- Closes the outer end of a drone's left wing and hinders air from spilling round it.
- Datum, mm: x from the aircraft's centre, y from the wing's leading edge, h from its chord plane.
- It is glued to the wing's last rib at x 963: chord 210, 12% thick, 4% camber.
- Three carbon tubes end inside it: 12 across at y 52, h 8, and 8 across at y 158, h 5.5, both to x 974; 4 across at y 32, h 8, to x 970.
- The wing slides on them: the tip moves 4.8 outward when hot and 2.9 inward when cold. The thin rod is glued to the wing at x 255, not at the root, so on it the tip moves only 3.9 and 2.3.
- Room: out to x 1,125. The ground lies at h -97 when the aircraft sits level; parked, it may lean on this tip.
- Air load about 4 N. Ten a year.

A tip that turns down makes a fence against the spill without much span. This one bends through 85° within 40 mm of span, drops 68 mm and ends in a chord of 84 mm. It stays 29 mm above the ground when the aircraft is level.

Such a double curve needs no tooling when it is sintered in PA12. The skin is about 0.75 mm thick, and the lower end is closed by a floor of about 1.5 mm, which is what meets the grass.

The tubes sit in seats 7 mm long, 0.3 mm wider than the tubes. When the wing is hot, the two spars still reach 6.2 mm into the tip and the thin rod 3.1 mm. When it is cold they push further in, so the space beyond the seats is left hollow. Windows in the rib let the powder out.

The model, in CadQuery:

```python
"""Wing tip left."""

import math
import cadquery as cq

SKIN = 0.72                    # wings and tail
RIB = 0.9
RIB_RIM = 2.4
COLLAR_WALL = 0.9
EDGE = 1.0                     # thickness of trailing edges
FIT = 0.3                      # a printed bore over its tube
LEAD = 0.3                     # lead-in of bores
WING = (210, 0.12, 0.04)       # chord, thickness and camber of a NACA four-digit section; the last two are shares of the chord
WING_SEAMS = (82, 257, 435, 505, 680, 750, 926, 963)
TIP_X = WING_SEAMS[-1]
SPAR_Y = 52
SPAR_D = 12
REAR_SPAR_Y = 158
REAR_SPAR_D = 8
NOSE_ROD_Y = 32
NOSE_ROD_D = 4
SPAR_H = 8
WING_WINDOWS = ((6, 26), (38, 43), (61, 77), (83, 112), (118, 150), (166, 184))    # in the ribs
TIP_ROWS = ((963, 0, 0, 0, 0.12, 0.04), (971, 0, 3, 2, 0.12, 0.04), (980, -1, 11, 10, 0.12, 0.038), (989, -4, 25, 26, 0.12, 0.032),
            (996, -11, 43, 48, 0.115, 0.024), (1000, -21, 61, 68, 0.11, 0.016), (1002, -32, 78, 79, 0.11, 0.01),
            (1003, -44, 94, 85, 0.11, 0.006), (1004, -56, 110, 85, 0.11, 0.003), (1005, -68, 126, 85, 0.11, 0))
AFT = (0, 1, 0)


def surface(foil, y, side):
    """Height of the upper (1) or lower (-1) surface, or of the mean line (0), at y behind the leading edge."""
    chord, thick, camber = foil
    s = y / chord
    half = 5 * thick * (0.2969 * math.sqrt(s) - 0.126 * s - 0.3516 * s ** 2 + 0.2843 * s ** 3 - 0.1036 * s ** 4)
    mean = camber * (1 - ((s - 0.4) / (0.4 if s < 0.4 else 0.6)) ** 2)
    return chord * (mean + side * half) + side * s * EDGE / 2


def slope(foil, y, side):
    return (surface(foil, y + 0.01, side) - surface(foil, y - 0.01, side)) / 0.02


def half_depth(foil, y):
    return (surface(foil, y, 1) - surface(foil, y, -1)) / 2


def airfoil(plane, foil, inset=0.0):
    """The section, or what lies inset inside it, drawn on the plane."""
    end = foil[0]
    while inset and half_depth(foil, end) < inset + 0.4:
        end -= 0.25

    def point(y, side):
        lean = slope(foil, y, side)
        step = side * inset / math.hypot(1, lean)
        return y + lean * step, surface(foil, y, side) - step

    stations = [end * (1 - math.cos(k * math.pi / 32)) for k in range(1, 17)]
    upper, lower = ([point(y, side) for y in stations] for side in (1, -1))
    points = [*upper[::-1], (inset, 0), *lower]
    return cq.Workplane(plane).spline(points, parameters=list(range(len(points)))).close()


AILERON_H = surface(WING, REAR_SPAR_Y, 0)
WING_TUBES = ((NOSE_ROD_Y, SPAR_H, NOSE_ROD_D + FIT), (SPAR_Y, SPAR_H, SPAR_D + FIT), (REAR_SPAR_Y, AILERON_H, REAR_SPAR_D + FIT))


def tip_loft(inset, nose):
    sections = []
    for x, h, y, roll, thick, camber in TIP_ROWS:
        angle = math.radians(roll)
        plane = cq.Plane(origin=(x, y + nose, h), xDir=AFT, normal=(math.cos(angle), 0, -math.sin(angle)))
        sections.append(airfoil(plane, (WING[0] - y - nose, thick, camber), inset).val())
    return cq.Workplane(obj=cq.Solid.makeLoft(sections))


def make_wing_tip_left():
    """The tubes slide in its seats, and have room beyond them."""
    floor = TIP_ROWS[-1][1] + 1.5
    room = tip_loft(SKIN + 0.04, 1.2).intersect(
        cq.Workplane("XY", origin=(TIP_X + RIB, -10, floor)).box(100 - RIB, 230, 30 - floor, centered=False)
    )
    tip = tip_loft(0, 0).cut(room)

    root = cq.Plane(origin=(TIP_X, 0, 0), xDir=AFT, normal=(1, 0, 0))
    for y, h, d in WING_TUBES:
        tip = tip.union(cq.Workplane(root).center(y, h).circle(d / 2 + COLLAR_WALL).extrude(7))

    spans = cq.Workplane(root)
    for start, end in WING_WINDOWS[2:]:
        spans = spans.moveTo((start + end) / 2, 0).rect(end - start, 100)
    windows = airfoil(root, WING, RIB_RIM).extrude(RIB + 0.1).intersect(spans.extrude(RIB + 0.1))
    tip = tip.cut(windows)

    # bores with a lead-in at their start
    for y, h, d in WING_TUBES:
        lead_in = cq.Solid.makeCone(d / 2 + LEAD, d / 2, LEAD, cq.Vector(TIP_X, y, h), cq.Vector(1, 0, 0))
        tip = tip.cut(cq.Workplane(root).center(y, h).circle(d / 2).extrude(7).union(cq.Workplane(obj=lead_in)))
    return tip


result = make_wing_tip_left()
```
